A drone's left wing slides off the fuselage on two carbon tubes. This rib closes the wing's root, sets the pitch of the tubes' sleeves and carries the plug.

- Datum: the wing's reference axis; x aft, z up, in the rib's plane.
- Space inside the skins: x 0.8 to 245, four-digit aerofoil, 24.5 mm above and 11.5 below the chord at its thickest.
- Carbon sleeves: 22 mm at (81.7, 10.7) and 14 mm at (141.8, 9.3), both 1° off square to the rib because of the dihedral. Play at most 0.05 mm.
- Carbon spar: 16 mm at (49, 4).
- Plug: opening 26.5 x 10.6 at (113.6, 8.5), two M2.5 screws 33.3 apart. Aerial contact, body 5.8 mm, at (114, -4.5).
- Load at 3 g: about 150 N vertically between spar and sleeves.
- Damp air. 120 a year.

The sleeves' pitch must match the fuselage's, or the wing will bind on its tubes. That rules out plywood, whose holes swell and crush. I use 3 mm 6061-T6, laser cut to the aerofoil less a 0.1 mm glue line.

The sleeve holes are drilled and reamed afterwards to 22.03 and 14.03 mm, in a jig that leans the plate by the 1° dihedral. The load is light for metal: 150 N on 22 x 3 mm is 2.3 MPa. About 2.5 mm of plate remains above the large hole, so the thickness of the aerofoil is well used.

The spar gets a 16.2 mm hole for glue. The plug sits between the sleeves, and its M2.5 screws thread into the plate. Two slots, 26 x 15 and 38 x 9 mm, save weight fore and aft. Carbon corrodes bare aluminium in damp air, so the rib is anodised all over, holes included.

The model, in build123d:

```python
"""Left root rib."""

import math
from collections import namedtuple
from functools import cache
from build123d import *

BOND = 0.1  # glue line
PLY = 3
REAMED = 0.03  # play in a reamed hole
Panel = namedtuple("Panel", "span lead trail thick above spar flap hinge servo", defaults=(None,) * 3)
SKIN = 0.8
DIHEDRAL = 1
INCIDENCE = 2
WING_FRAME = Location((398, 0, 239), (DIHEDRAL, INCIDENCE, 0))
WING = Panel((122, 1316), (0.8, 24.5), (245, 207), (36, 21), 0.68, (49, 4), (877, 1305), (135.5, 143), (92.5, 1075))
PIVOT_D = 4
NOSE_LAP = 0.05
NOSE_WALL = 1
STRINGER, LONG_STRINGERS, SHORT_STRINGERS = (4, 3), (0.22, 0.41), (0.55, 0.7)
WEB, WEB_AHEAD = 2, 3  # the web that closes a flap's bay, and its distance from the flap's nose
WING_SPAR = (16, 13, 122.5, 1116)
WING_RIBS = {"root": 123.5, "sleeve": 250, "inner boom": 377.8, "outer boom": 422.2, "stop": 427, "inner panel": 538, "middle": 650, "outer panel": 762,
             "inner hinge": 874.7, "aileron": 955, "servo": 1112, "outer hinge": 1307.3}
STRINGER_START = WING_RIBS["root"] + PLY / 2 + 2 * BOND
LONG_STRINGER, SHORT_STRINGER = 880, 747.5
DSUB_AT = (113.6, 8.5)
DSUB_HOLES = 33.3
DSUB_CUTOUT = (26.5, 10.6)
COAX_HOLE = (114, -4.5, 6)
Joiner = namedtuple("Joiner", "x z d sleeve")
MAIN_JOINER, REAR_JOINER = Joiner(480, 249, 20, 22), Joiner(540, 245.5, 12, 14)
JOINERS = (MAIN_JOINER, REAR_JOINER)
CUT = Mode.SUBTRACT


def round_bar(start, end, d, mode=Mode.ADD, frame=Location()):
    way = Vector(end) - Vector(start)
    add(frame * Solid.make_cylinder(d / 2, way.length, Plane(start, z_dir=way)), mode=mode)


def on_circle(d, count, first=0):
    return [(d / 2 * math.cos(a), d / 2 * math.sin(a)) for a in (math.radians(first + 360 * k / count) for k in range(count))]


def spot(frame, x=0, y=0, z=0):
    return (frame * Pos(x, y, z)).position


def way(frame, x, y, z):
    return (spot(frame, x, y, z) - frame.position).normalized()


def between(values, ends, at):
    return values[0] + (values[1] - values[0]) * (at - ends[0]) / (ends[1] - ends[0])


def panel_row(panel, y):
    return (y, *(between(pair, panel.span, y) for pair in (panel.lead, panel.trail, panel.thick)), 0, 0)


def foil_point(row, above, side, u, out):
    """A point of a four-digit aerofoil at the share u of its chord, on the upper (side 1) or lower face, moved outward by out."""
    y, lead, trail, thick, lift, rise = row
    high = thick * (above if side > 0 else 1 - above)

    def face(s):
        shape = 2.969 * s - 1.26 * s ** 2 - 3.516 * s ** 4 + 2.843 * s ** 6 - 1.036 * s ** 8
        return Vector(lead + s * s * (trail - lead), y, lift + rise * s * s + side * (high * shape + BOND * s * s))

    s = math.sqrt(u)
    if out < -BOND:  # a room inside keeps a round nose
        return face(s) + Vector(-1.8 * (1 - s) ** 4, 0, side * math.tanh(5 * s)) * out
    along = (face(s + 1e-5) - face(s - 1e-5)).normalized()
    return face(s) + Vector(-along.Z, 0, along.X) * side * out


def foil_edge(row, above, side, out, start=0, end=1, gap=0):
    a, b = math.sqrt(start), math.sqrt(end)
    points = [foil_point(row, above, side, (a + (b - a) * k / 16) ** 2, out) for k in range(17)]
    points[0] += Vector(0, 0, side * gap)
    return Edge.make_spline(points, parameters=list(range(17)))


def foil_end(row, above, out, least):
    """The share of the chord at which the section has thinned to least."""
    depth = lambda u: (foil_point(row, above, 1, u, out) - foil_point(row, above, -1, u, out)).Z
    return next(u for u in (1 - k / 400 for k in range(300)) if depth(u) >= least)


def foil(row, above, out, least=0):
    upper, lower = (foil_edge(row, above, side, out, end=foil_end(row, above, out, least)) for side in (1, -1))
    return Wire([upper, Edge.make_line(upper @ 1, lower @ 1), lower])


def chord_share(panel, x, y):
    return between((0, 1), panel_row(panel, y)[1:3], x)


def skin_point(panel, x, y, side, out=SKIN):
    return foil_point(panel_row(panel, y), panel.above, side, chord_share(panel, x, y), out)


def on_skin(panel, x, y, side, out):
    """A frame that touches the upper (side 1) or lower face, so far outside the skin's inner face, with z upward."""
    at = lambda dx, dy: skin_point(panel, x + dx, y + dy, side, out)
    along = at(1, 0) - at(-1, 0)
    return Plane(at(0, 0), along, along.cross(at(0, 1) - at(0, -1))).location


def stringer_frame(share, y):
    """On a stringer's axis, with z outboard along it."""
    def seat(y):
        return on_skin(WING, between(panel_row(WING, y)[1:3], (0, 1), share), y, 1, 0) * Pos(0, 0, -BOND - STRINGER[0] / 2)

    along = seat(y + 100).position - seat(y).position
    return Plane(seat(y).position, along.cross(way(seat(y), 0, 0, 1)), along).location


def hinge_point(panel, y):
    """The hinge's axis at y, and the radius of the flap's nose there."""
    upper, lower = (skin_point(panel, between(panel.hinge, panel.flap, y), y, side) for side in (1, -1))
    return (upper + lower) / 2, (upper - lower).length / 2


def hinge_frame(panel, y):
    """A frame on the hinge, with y along it."""
    a, b = (hinge_point(panel, end)[0] for end in panel.flap)
    up = Vector(1, 0, 0).cross(b - a)
    return Plane(a + (b - a) * between((0, 1), panel.flap, y), (b - a).cross(up), up).location


def in_wing(x, y, z):
    return (WING_FRAME.inverse() * Pos(x, y, z)).position


def web_frame(panel):
    """The middle of the web ahead of a flap, at the flap's inner end."""
    return hinge_frame(panel, panel.flap[0]) * Pos(-hinge_point(panel, panel.flap[0])[1] - WEB_AHEAD, 0, 0)


def rib(panel, y, slots=(), spar=None, sleeves=None, hinge=False, nose=False):
    """A rib about y = 0. Slots: x, length, height, in the middle of the section's depth. sleeves: their play. nose: the nose strip ends at this rib."""
    middle = lambda x: (x, (skin_point(panel, x, y, 1).Z + skin_point(panel, x, y, -1).Z) / 2)
    row = (PLY / 2, *panel_row(panel, y + PLY / 2)[1:])
    outline = Face(foil(row, panel.above, -BOND, 2.5))
    stringers = [share for shares, long in ((LONG_STRINGERS, LONG_STRINGER), (SHORT_STRINGERS, SHORT_STRINGER)) for share in shares if panel is WING and 0 < y - STRINGER_START < long]
    with BuildPart() as plate:
        extrude(outline, PLY, dir=(0, -1, 0))
        if not nose:
            split(bisect_by=Plane.YZ.offset(between(row[1:3], (0, 1), NOSE_LAP) + NOSE_WALL))
            extrude(Face(foil(row, panel.above, -NOSE_WALL - 2 * BOND, 2.5)), PLY, dir=(0, -1, 0))
            split(bisect_by=Plane.YZ.offset(row[1] + 3 * NOSE_WALL))
        with BuildSketch(Plane.XZ):
            for x, long, high in slots:
                with Locations(middle(x)):
                    SlotOverall(long, high)
            if spar:
                with Locations(panel.spar):
                    Circle(spar[0] / 2 + BOND)
            for joiner in JOINERS if sleeves else ():
                at = in_wing(joiner.x, y, joiner.z)
                with Locations((at.X, at.Z)):
                    Circle((joiner.sleeve + sleeves) / 2)
            for seat in (stringer_frame(share, y) for share in stringers):
                aft = way(seat, 1, 0, 0)
                with Locations(Pos(seat.position.X, seat.position.Z) * Rot(0, 0, math.degrees(math.atan2(aft.Z, aft.X))) * Pos(0, 1)):
                    Rectangle(STRINGER[0] + 3 * BOND, STRINGER[0] + 2 * BOND + 2)
            if hinge:
                at = hinge_frame(panel, y).position
                with Locations((at.X, at.Z)):
                    Circle(PIVOT_D / 2 + BOND)
        extrude(amount=PLY, both=True, mode=CUT)
        if panel.flap[0] < y < panel.flap[1]:
            split(bisect_by=Plane.YZ.offset(spot(web_frame(panel), -WEB / 2 - BOND, y - panel.flap[0]).X), keep=Keep.BOTTOM)
    return plate.part


@cache
def make_right_root_rib():
    """With the outer boom rib it hands the spar's bending to the sleeves."""
    y = WING_RIBS["root"]
    with BuildPart() as plate:
        add(rib(WING, y, [(22, 26, 15), (174, 38, 9)], WING_SPAR, nose=True))
        for joiner in JOINERS:
            round_bar((joiner.x, y - PLY, joiner.z), (joiner.x, y + PLY, joiner.z), joiner.sleeve + REAMED, CUT, (WING_FRAME * Pos(0, y, 0)).inverse())
        with BuildSketch(Plane.XZ):
            with Locations(DSUB_AT):
                RectangleRounded(*DSUB_CUTOUT, 2)
                with Locations(on_circle(DSUB_HOLES, 2)):
                    Circle(1.25)  # tapped M2.5
            with Locations(COAX_HOLE[:2]):
                Circle(COAX_HOLE[2] / 2)
        extrude(amount=PLY, both=True, mode=CUT)
    return plate.part


piece = make_right_root_rib()

result = mirror(piece, Plane.XZ)
```
